Under the main bearing of an index table, oil has to be kept in the housing. We need the ring that holds the shaft seal there and also carries the bearing's outer race.

Heights are from the housing's top face, on the dial axis. The housing has a Ø130 H7 recess, 6 mm deep, round a Ø120 opening. The outer race is Ø125 with a Ø113.5 bore, and its underside must lie at +11 mm. A clamping ring above is to be centred by your part; its register is Ø130 H7 and reaches from +0.2 to +11.5 mm.

The seal is 105 × 120 × 7 mm. It runs on a turning rim whose Ø105 land reaches from +1 to +7 mm; above that comes a relief, no wider than the land, and from +8.5 to +11 mm the rim is Ø110.

Load through the race: 1,500 N pressing at a 65 mm radius, plus 30 kg. Oil splashes from below. 200 a year.

One ring does three jobs here: it centres the clamping ring on the housing, supports the race and holds the seal. Its height follows from the recess and the race: 6 + 11 = 17 mm.

The outside is ground to 129.96 mm over its length, so recess and clamping ring share one diameter. An O-ring groove for 1.5 mm cord lies halfway up the recess and closes the oil's way round the outside.

The seal is pressed in from below, into a Ø120 seat, against a 3 mm lip at the top. The lip's bore is Ø114. That leaves 2 mm round the Ø110 rim and still puts metal under nearly all of the race.

The wall is 5 mm, and 3.8 mm behind the groove. I turn it from C45 tube, with outside, seal seat and lower face in one chucking.

The model, in CadQuery:

```python
"""Seal carrier. Centres the clamping ring on the housing and carries the outer race

z = 0 is its lower face, 6 mm below the housing's top face; HEIGHT (that top face) and CROSS_Z (the race's underside) count from the housing's sole.
"""

import cadquery as cq

SLIP = 0.04  # a register's clearance, off the male part
EDGE = 0.5
HEIGHT = 80
CARRIER_D = 130
CARRIER_SINK = 6
CROSS_Z = 91
OUTPUT_SEAL_D, CARRIER_LIP = 120, 3
RING_GROOVE = {1.5: (2, 1.15), 2: (2.7, 1.55)}  # width and depth, by the O-ring's cord


def half_section(*points):
    """The face through (radius, z) points that is revolved about z."""
    return cq.Workplane("XZ").polyline(points).close()


def ring_groove(r, bore, z, cord):
    """Corners of an O-ring's groove at z, upward, on a spigot of radius r in that bore."""
    width, depth = RING_GROOVE[cord]
    return [(r, z - width / 2), (bore / 2 - depth, z - width / 2), (bore / 2 - depth, z + width / 2), (r, z + width / 2)]


outside, seal, top = (CARRIER_D - SLIP) / 2, OUTPUT_SEAL_D / 2, CROSS_Z - HEIGHT + CARRIER_SINK
section = half_section(
    (seal + EDGE, 0), (outside - EDGE, 0), (outside, EDGE), *ring_groove(outside, CARRIER_D, CARRIER_SINK / 2, 1.5),
    (outside, top - EDGE), (outside - EDGE, top), (seal - 3, top), (seal - 3, top - CARRIER_LIP), (seal, top - CARRIER_LIP), (seal, 1),
)
carrier = section.revolve(360, (0, 0, 0), (0, 1, 0))

result = carrier
```
